A torch lifter's lead screw hangs in a ball bearing in its upper end plate, with the gear motor on top. Design that plate.

Datum: the screw's axis; x sideways, y toward the back plate, mm.
- Bearing: 22 mm outside, 10 mm bore, 6 mm wide; its outer ring's face begins at 18.5 mm diameter. Axial load is 270 N, up or down.
- A 7 mm high ring sits on the bearing, and the motor's face holds it down.
- Motor: four M3 threads, 6 mm deep, on a 28 mm circle at 45°, reached only from below with M3 x 20 countersunk screws.
- Guide rods: 8 mm, at x ±21, y 0.
- Back plate: face at y 23, M3 screws at x ±12.
- Cover: inner faces x ±30, y −22; M3 screws at y −13 each side.
- Two 1.2 mm wires pass at x 17, y −18.
- 300 a year.

The bearing carries slide, torch and screw, so the plate needs a shoulder beneath it. It is milled from 6061-T6 and anodised black.

The height adds up from the neighbours: a 2 mm lip, the 6 mm bearing and the 7 mm ring make 15 mm. The ring then finishes flush under the motor.

The seat is 22 mm in diameter and 13 mm deep. The lip's bore is 19 mm, so it supports only the bearing's outer ring. Under 270 N the lip's shear stress is 270 / (π x 22 x 2) = 2 MPa.

The motor screws run up through the plate, countersunk below so that the slide can come right up to it. An M3 x 20 screw enters the motor by 5 mm. Its hole leaves 1.3 mm of wall to the bearing seat, and its countersink 1.1 mm to the lip's bore.

The rod holes are reamed to 8.02 mm right through. A 4 mm hole near the front corner passes the wires.

The part in build123d (millimetres):

```python
"""Lifter top. Its lip carries the screw's bearing, and with it slide and torch."""

from collections import namedtuple
from math import cos, radians, sin
from build123d import *

LIFT_W = 62
COVER_T = 1
COVER_PLAY = 0.3
LIFT_BACK = 23
LIFT_FRONT = -22
TOP_T = 15
GUIDE_D = 8
GUIDE_X = 21
BEARING_D = 22
LIP_T = 2
LIP_BORE = 19
GEARMOTOR_PCD = 28
GEARMOTOR_SCREWS = [(GEARMOTOR_PCD / 2 * cos(radians(a)), GEARMOTOR_PCD / 2 * sin(radians(a))) for a in (45, 135, 225, 315)]
END_SCREWS_X = (-12, 12)
COVER_SCREW_Y = -13
TOUCH_WAY = (17, -18)
UP = (0, 0, 1)
DOWN = (0, 0, -1)
FRONT = (0, -1, 0)
LOW = Align.CENTER, Align.CENTER, Align.MIN
CORE = {1.6: 1.25, 3: 2.5, 4: 3.3, 5: 4.2, 6: 5, 8: 6.8, 10: 9}
CLEAR = {3: 3.4, 4: 4.5, 5: 5.5, 6: 6.6, 8: 9}
SINK = {3: 6.72, 4: 8.96, 5: 11.2, 6: 13.44}  # ISO 10642 heads
REAM_STOCK, REAM_ROOM = 0.2, 1
Holes = namedtuple("Holes", "at along d depth through tap tap_depth sink ream", defaults=(True, 0, 0, 0, False))


def plain(at, along, d, depth, through=True):
    return Holes(at, along, d, depth, through)


def sunk(at, along, m, depth):
    return Holes(at, along, CLEAR[m], depth, sink=SINK[m])


def reamed(at, along, d, depth, through=True):
    return Holes(at, along, d, depth, through, ream=True)


def tapped(at, along, m, thread, depth=None):
    """Tapped right through, or blind where a drilled depth is given."""
    return Holes(at, along, CORE[m], depth or thread, depth is None, m, thread)


def drill(rows):
    """Cuts the holes into the part that is being built."""
    for row in rows:
        with Locations(*[Plane(p, z_dir=row.along) for p in row.at]):
            if not row.tap or row.depth > row.tap_depth:
                Cylinder(row.d / 2, row.depth, align=LOW, mode=Mode.SUBTRACT)
            if row.tap:
                Cylinder(row.tap / 2, row.tap_depth, align=LOW, mode=Mode.SUBTRACT)
            if row.ream and not row.through:
                Cylinder((row.d - REAM_STOCK) / 2, row.depth + REAM_ROOM, align=LOW, mode=Mode.SUBTRACT)
            if row.sink:
                Cone(row.sink / 2, row.d / 2, (row.sink - row.d) / 2, align=LOW, mode=Mode.SUBTRACT)


def end_holes(t):
    return [reamed([(x, 0, t) for x in (-GUIDE_X, GUIDE_X)], DOWN, GUIDE_D + 0.02, t), tapped([(x, LIFT_BACK, t / 2) for x in END_SCREWS_X], FRONT, 3, 6, 7.5),
            *[tapped([(s * END_HALF, COVER_SCREW_Y, t / 2)], (-s, 0, 0), 3, 6, 8) for s in (-1, 1)]]


END_HALF = LIFT_W / 2 - COVER_T - COVER_PLAY
TOP_HOLES = end_holes(TOP_T) + [sunk([(x, y, 0) for x, y in GEARMOTOR_SCREWS], UP, 3, TOP_T), plain([(*TOUCH_WAY, TOP_T)], DOWN, 4, TOP_T)]


def end_plate_outline():
    with BuildSketch() as outline:
        with Locations((0, (LIFT_FRONT + LIFT_BACK) / 2)):
            Rectangle(2 * END_HALF, LIFT_BACK - LIFT_FRONT)
        fillet(outline.vertices().group_by(Axis.Y)[0], 2)
    return outline.sketch


def make_end_plate(t, bore, holes):
    with BuildPart() as plate:
        extrude(end_plate_outline(), t)
        Hole(bore / 2)
        drill(holes)
    return plate.part


with BuildPart() as plate:
    add(make_end_plate(TOP_T, LIP_BORE, TOP_HOLES))
    with Locations((0, 0, TOP_T)):
        Hole(BEARING_D / 2, TOP_T - LIP_T)

result = plate.part
```
